This cover closes a model servo's gear room and fixes the servo to its frame. Datum: case centre in plan, z from the servo's underside.

1. Case below: seam z 26.5, 40.1 x 19.8 outside. Four 2 mm tapping screws at (±7.6, ±17.75), tips at z 31.4. Sockets 3.42 wide, 1.8 deep, surround the +7.6 screws. Between the screws a rebate for the cover's lips, 0.8 deep, starts 0.52 in from the outside.
2. Frame face z 26.5; grommets for 4.4 mm holes on 49 x 9.5, open toward the ends.
3. Output, y -10.15: gear 17.6 across to z 32.4; bearing 10 x 2.5 from z 35.5, 280 N; shaft 6.
4. A 2 mm pin on the gear, radius 6.8, top z 35.1, points to -y at neutral. The cover stops it at ±90°, against 3 N m.
5. Bushes 3.6 x 1.7 from z 35.1 at y 0.85 and 10.15, for 2 mm pins that end at z 36.5; position within 0.04. Gears below them: at y 0.85, 15.1 mm across to z 35; at y 10.15, 15.7 mm across to z 27.9, narrower above.
6. Horns sweep above z 40. Label: 15.5 x 10.9.
7. -10 to 55 °C. 100,000 a year.

The cover locates one bearing and two pins over gears already in place, so it needs its own guidance. Two hollow dowels, 3.4 mm across and 1.6 mm long, surround two of the screws and enter the case's sockets.

It is injection moulded in PBT-GF30 with a straight pull, parted under the tabs. The side walls are 1.1 mm. Round the output gear the room opens to 18 mm, which leaves about 0.9 mm at the sides.

The bearing seat is 9.96 mm, a light press. A relief 8.8 mm across above it lets only the outer ring touch.

Two lugs stop the pin. At 3 N m it pushes with 3 / 0.0068 = 440 N. Each lug is hollowed to the pin's radius, so about 1.8 x 2.2 mm bears, at 110 MPa. That leaves little in hand for hard hits.

Tabs are 2.5 mm thick, each with a rib to the wall. The label lies in a 0.3 mm recess.

CAD program (CadQuery, mm):

```python
"""Top cover."""

from math import atan2, cos, hypot, radians, sin, sqrt, tan
import cadquery as cq

LENGTH, WIDTH, HEIGHT = 40.5, 20.2, 38
DRAFT, CORNER_R, EDGE_R = 0.5, 0.5, 0.2
LOWER_SEAM, UPPER_SEAM, SHOULDER, SHOULDER_STEP_W, SHOULDER_STEP_H = 5.5, 26.5, 35.7, 0.35, 0.25
ROUND_DECK_D, ROUND_DECK_TOP, DECK_BLEND_R = 19.6, 37.4, 1.5
BOSS_D, BOSS_TOP, STEP_D, STEP_TOP, SHAFT_HOLE_D = 13, 38.7, 11, 39, 6.2
PANEL_W, PANEL_FRONT, PANEL_BACK, PANEL_RIM, RECESS_DEPTH = 17.3, 1.7, 14.4, 0.7, 0.3
PANEL_Y = (PANEL_FRONT + PANEL_BACK) / 2
TONGUE_R, TONGUE_Y, BULGE_R, BULGE_Y = 2.7, 1.9, 5.3, 11.2
TAB_SPAN, TAB_T, TAB_R = 55.6, 2.5, 2
MOUNT_X, MOUNT_Y, MOUNT_D, MOUNT_SLOT = 9.5, 49, 4.4, 2.5  # four grommet holes for a standard servo bay
RIB_T, RIB_H, RIB_L, RIB_R = 0.8, 1.8, 6.6, 0.3
SCREW_X = 15.2
SCREW_Y = 35.5
NOTCH_TOP = 1.4


class Teeth:
    def __init__(self, module, count):
        self.module = module
        self.count = count


MOTOR_PINION, FIRST_WHEEL = Teeth(0.3, 11), Teeth(0.3, 51)
OUTPUT_CENTRES = 11
OUTPUT_Y = -(LENGTH - WIDTH) / 2
CENTRE_Y = OUTPUT_Y + OUTPUT_CENTRES
MOTOR_Y = CENTRE_Y + MOTOR_PINION.module * (MOTOR_PINION.count + FIRST_WHEEL.count) / 2
LEAD_IN = 0.3
BUSH_D = 3.6
BUSH_L = 1.7
BUSH_BOSS_D = 5.8
BUSH_PROUD = 0.15
COVER_BUSH_Z = 35.1
BEARING_D = 10
BEARING_W = 2.5
UPPER_BEARING_Z = 35.5
RELIEF_D, RELIEF_DEPTH = 8.8, 0.2
STOP_PIN_D = 2
STOP_PIN_R = 6.8
WALL = 1.3
COVER_WALL = 1.1
THIN_WALL = 0.85
INSIDE_R = 0.4
LIP_T = 0.5
LIP_H = 0.6
LIP_TAPER = 7
LIP_END = 0.3
LIP_GAP = 6
DOWEL_D = 3.4
DOWEL_BORE = 1.9
DOWEL_L = 1.6
SOCKET_COLUMN_R = 2.5
COLUMN_R = 2.2
SCREW_L = 30
SCREW_HOLE_D = 2.3
PILOT_D = 1.75
PILOT_TIP_ROOM = 0.6
OUTPUT_ROOM_D = 18
PLASTIC_PRESS = 0.04
SEAT_LEAD = 0.15
SEAT_RING_D, SEAT_SETBACK, LUG_X, LUG_W, LUG_T, LUG_FOOT, LUG_HOLLOW, LUG_PLAY = 12.4, 0.3, 5.3, 3.8, 4.4, 32.9, 0.5, 0.03
DOWELS = [(SCREW_X / 2, -SCREW_Y / 2), (SCREW_X / 2, SCREW_Y / 2)]


def level(z, y=0):
    return cq.Workplane("XY", origin=(0, y, z))


def lean(height):
    """How far a drafted side leans in over a height."""
    return height * tan(radians(DRAFT))


def outline(z, wall=0):
    """Width and length of the case at a height, less a wall all round."""
    inset = lean(z - LOWER_SEAM) + wall
    return WIDTH - 2 * inset, LENGTH - 2 * inset


def rounded_rect(width, length, radius):
    return cq.Sketch().rect(width, length).vertices().fillet(radius).reset()


def corner_blocks(radius):
    """Four blocks that fill the case's corners, each rounded about its screw."""
    return (
        cq.Sketch()
        .rarray(SCREW_X + 2 * radius, SCREW_Y + 2 * radius, 2, 2)
        .rect(4 * radius, 4 * radius)
        .reset()
        .vertices()
        .fillet(radius)
        .reset()
    )


def lip(z, wall, column_r):
    """The four lips of a cover's half-lap, between its screw columns."""
    block_r = column_r + 2 * LIP_END
    return (
        cq.Sketch()
        .rect(*outline(z, wall - LIP_T))
        .rect(*outline(z, wall), mode="s")
        .rarray(SCREW_X + 2 * block_r, SCREW_Y + 2 * block_r, 2, 2)
        .rect(4 * block_r, 4 * block_r, mode="s")
        .reset()
    )


def drafted(profile, height, end_r=0):
    """Extrudes a profile upward; its sides lean in by the draft, and its upper edges may be rounded."""
    solid = profile.extrude(height, taper=DRAFT)
    if end_r:
        solid = solid.faces(">Z").edges().fillet(end_r)
    return solid


def cone(places, z, foot_r, top_r, height):
    """Upright cones that stand on a height."""
    solid = cq.Solid.makeCone(foot_r, top_r, height)
    return level(z).pushPoints(places).eachpoint(lambda loc: solid.moved(loc), True)


def tab_rib():
    """The rib on the far tab, with its sloping back rounded."""
    tab_top, wall_y = UPPER_SEAM + TAB_T, outline(SHOULDER)[1] / 2
    return (
        cq.Workplane("YZ", origin=(-RIB_T / 2, 0, 0))
        .polyline([(wall_y, UPPER_SEAM + RIB_T), (wall_y + RIB_L, UPPER_SEAM + RIB_T), (wall_y + RIB_L, tab_top), (wall_y, tab_top + RIB_H)])
        .close()
        .extrude(RIB_T)
        .edges()
        .filter(lambda e: e.Length() > (RIB_L + hypot(RIB_L, RIB_H)) / 2)
        .fillet(RIB_R)
    )


def deck_outline(z, inset):
    """The round deck and its neck, blended together, less an inset all round."""
    deck_r, blend_r = ROUND_DECK_D / 2 - inset, DECK_BLEND_R + inset
    half_w, end_y = PANEL_W / 2 - inset, TONGUE_Y + PANEL_RIM - OUTPUT_Y - inset
    blend_x = PANEL_W / 2 + DECK_BLEND_R
    blend_y = sqrt((ROUND_DECK_D / 2 + DECK_BLEND_R) ** 2 - blend_x**2)
    angle = atan2(blend_y, blend_x)
    touch_x, touch_y = deck_r * cos(angle), deck_r * sin(angle)
    mid_x, mid_y = blend_x - blend_r * cos(angle / 2), blend_y - blend_r * sin(angle / 2)
    return (
        level(z, OUTPUT_Y)
        .moveTo(half_w, end_y)
        .lineTo(half_w, blend_y)
        .threePointArc((mid_x, mid_y), (touch_x, touch_y))
        .threePointArc((0, -deck_r), (-touch_x, touch_y))
        .threePointArc((-mid_x, mid_y), (-half_w, blend_y))
        .lineTo(-half_w, end_y)
        .close()
        .val()
    )


def top_cover_skin():
    width, length = outline(UPPER_SEAM)
    tab_top, deck_foot = UPPER_SEAM + TAB_T, SHOULDER - SHOULDER_STEP_H
    # Walls, and the small step round their upper edge
    skin = drafted(level(UPPER_SEAM).placeSketch(rounded_rect(width, length, CORNER_R)), deck_foot - UPPER_SEAM)
    step = rounded_rect(*outline(deck_foot, SHOULDER_STEP_W), EDGE_R)
    skin = skin.union(drafted(level(deck_foot).placeSketch(step), SHOULDER_STEP_H, EDGE_R / 2))
    # Mounting tabs, each with two slotted holes and a rib
    skin = skin.union(drafted(level(UPPER_SEAM).placeSketch(rounded_rect(width, TAB_SPAN, TAB_R)), TAB_T, EDGE_R))
    holes = level(tab_top).rarray(MOUNT_X, MOUNT_Y, 2, 2).circle(MOUNT_D / 2).extrude(-TAB_T, taper=DRAFT)
    slots = level(tab_top).rarray(MOUNT_X, MOUNT_Y + MOUNT_D, 2, 2).rect(MOUNT_SLOT, MOUNT_D).extrude(-TAB_T, taper=DRAFT)
    skin = skin.cut(holes).cut(slots)
    rib = tab_rib()
    skin = skin.union(rib).union(rib.rotate((0, 0, 0), (0, 0, 1), 180))
    # Raised deck over the gears, blended into its neck, and the curved step at the far end
    deck_h = ROUND_DECK_TOP - deck_foot
    deck = cq.Solid.makeLoft([deck_outline(deck_foot, 0), deck_outline(ROUND_DECK_TOP, lean(deck_h))], True)
    skin = skin.union(cq.Workplane(obj=deck).faces(">Z").edges().fillet(EDGE_R))
    skin = skin.union(drafted(level(deck_foot, BULGE_Y).circle(BULGE_R), deck_h, EDGE_R))
    # Label panel with its tongue and recess
    panel = (
        drafted(level(deck_foot, PANEL_Y).rect(PANEL_W, PANEL_BACK - PANEL_FRONT), HEIGHT - deck_foot)
        .union(drafted(level(deck_foot, TONGUE_Y).circle(TONGUE_R), HEIGHT - deck_foot))
        .faces(">Z")
        .edges()
        .fillet(EDGE_R / 2)
    )
    recess = (
        level(HEIGHT, PANEL_Y)
        .rect(PANEL_W - 2 * PANEL_RIM, PANEL_BACK - PANEL_FRONT - 2 * PANEL_RIM)
        .extrude(-RECESS_DEPTH, taper=DRAFT)
    )
    skin = skin.union(panel).cut(recess)
    # Two-step boss round the shaft
    for diameter, foot, top, radius in ((BOSS_D, ROUND_DECK_TOP, BOSS_TOP, EDGE_R), (STEP_D, BOSS_TOP, STEP_TOP, EDGE_R / 2)):
        skin = skin.union(drafted(level(foot, OUTPUT_Y).circle(diameter / 2), top - foot, radius))
    return skin


def seat(places, mouth, diameter, depth):
    """Plain seats with a lead-in, to be cut upward from their mouths."""
    bore = level(mouth).pushPoints(places).circle(diameter / 2).extrude(depth)
    return bore.union(cone(places, mouth, diameter / 2 + SEAT_LEAD, diameter / 2, LEAD_IN))


def pilots(places, mouth, tip, mouth_d=SCREW_HOLE_D):
    """Pilot holes with a lead-in, cut upward for screws that end at the height tip."""
    holes = drafted(level(mouth).pushPoints(places).circle(PILOT_D / 2), tip + PILOT_TIP_ROOM - mouth)
    return holes.union(cone(places, mouth, mouth_d / 2, PILOT_D / 2 - EDGE_R, LEAD_IN + EDGE_R))


def make_top_cover():
    ceiling, roof = SHOULDER - COVER_WALL, ROUND_DECK_TOP - COVER_WALL
    seat_mouth, seat_top = UPPER_BEARING_Z + SEAT_SETBACK, UPPER_BEARING_Z + BEARING_W
    skin = top_cover_skin()
    # Gear room between four screw columns, widened round the output gear
    room_h = ceiling - UPPER_SEAM
    columns = level(ceiling).placeSketch(corner_blocks(COLUMN_R + lean(room_h))).extrude(-room_h, taper=DRAFT)
    gear_room = (
        drafted(level(UPPER_SEAM).rect(*outline(UPPER_SEAM, COVER_WALL)), room_h)
        .cut(columns)
        .faces(">Z")
        .edges()
        .fillet(INSIDE_R)
    )
    output_room = drafted(level(UPPER_SEAM, OUTPUT_Y).circle(OUTPUT_ROOM_D / 2), LUG_FOOT + INSIDE_R - UPPER_SEAM, INSIDE_R)
    cover = skin.cut(gear_room).cut(output_room)
    room_foot = ceiling - INSIDE_R
    round_room = level(room_foot, OUTPUT_Y).circle(ROUND_DECK_D / 2 - WALL)
    panel_room = level(room_foot, OUTPUT_Y).rect(PANEL_W - 2 * THIN_WALL, PANEL_BACK - THIN_WALL - OUTPUT_Y, centered=(True, False))
    bulge_room = level(room_foot, BULGE_Y).circle(BULGE_R - THIN_WALL)
    for room in (round_room, panel_room, bulge_room):
        cover = cover.cut(drafted(room, roof - room_foot, INSIDE_R))
    # Lugs that the stop pin meets, hollowed to its radius
    lug_h = roof - LUG_FOOT
    lug_x, lug_y = LUG_X + LUG_W / 2, STOP_PIN_D / 2 - LUG_HOLLOW + LUG_T / 2
    lugs = (
        level(roof, OUTPUT_Y)
        .pushPoints([(-lug_x, lug_y), (lug_x, lug_y)])
        .rect(LUG_W + 2 * lean(lug_h), LUG_T + 2 * lean(lug_h))
        .extrude(-lug_h, taper=DRAFT)
    )
    hollows = level(LUG_FOOT, OUTPUT_Y).pushPoints([(-STOP_PIN_R, 0), (STOP_PIN_R, 0)]).circle(STOP_PIN_D / 2 + LUG_PLAY)
    cover = cover.union(lugs.cut(drafted(hollows, lug_h)).intersect(skin))
    # Seat of the upper bearing; its ceiling touches the outer ring only, and its mouth is set back to clear the stop pin
    cover = (
        cover.union(level(seat_mouth, OUTPUT_Y).circle(SEAT_RING_D / 2).extrude(roof - seat_mouth))
        .cut(seat([(0, OUTPUT_Y)], seat_mouth, BEARING_D - PLASTIC_PRESS, seat_top - seat_mouth))
        .cut(level(seat_top, OUTPUT_Y).circle(RELIEF_D / 2).extrude(RELIEF_DEPTH))
        .cut(level(seat_top, OUTPUT_Y).circle(SHAFT_HOLE_D / 2).extrude(STEP_TOP - seat_top))
    )
    # Pockets of the two pin bushes
    mouth = COVER_BUSH_Z + BUSH_PROUD
    bushes = [(0, CENTRE_Y), (0, MOTOR_Y)]
    cover = cover.union(level(mouth).pushPoints(bushes).circle(BUSH_BOSS_D / 2).extrude(roof - mouth))
    cover = cover.cut(seat(bushes, mouth, BUSH_D - PLASTIC_PRESS, BUSH_L - BUSH_PROUD))
    # Two hollow dowels round the screws; they locate the cover before the gear pins reach their bushes
    dowel_end = UPPER_SEAM - DOWEL_L
    dowels = level(UPPER_SEAM).pushPoints(DOWELS).circle(DOWEL_D / 2).extrude(-DOWEL_L).faces("<Z").edges().chamfer(LEAD_IN)
    cover = (
        cover.union(dowels)
        .cut(cone(DOWELS, dowel_end, DOWEL_BORE / 2 + lean(DOWEL_L), DOWEL_BORE / 2, DOWEL_L))
        .cut(cone(DOWELS, dowel_end, SCREW_HOLE_D / 2, DOWEL_BORE / 2, LEAD_IN))
    )
    # Pilot holes of the case screws, and the lips that close the seam
    cover = cover.cut(pilots(DOWELS, UPPER_SEAM, NOTCH_TOP + SCREW_L, DOWEL_BORE))
    cover = cover.cut(pilots([(-x, y) for x, y in DOWELS], UPPER_SEAM, NOTCH_TOP + SCREW_L))
    lips = (
        lip(UPPER_SEAM, COVER_WALL, SOCKET_COLUMN_R)
        .push([(0, OUTPUT_Y)])
        .rect(WIDTH, LIP_GAP, mode="s")
        .rect(LIP_GAP, WIDTH, mode="s")
        .reset()
    )
    return cover.union(level(UPPER_SEAM).placeSketch(lips).extrude(-LIP_H, taper=LIP_TAPER))


result = make_top_cover()
```
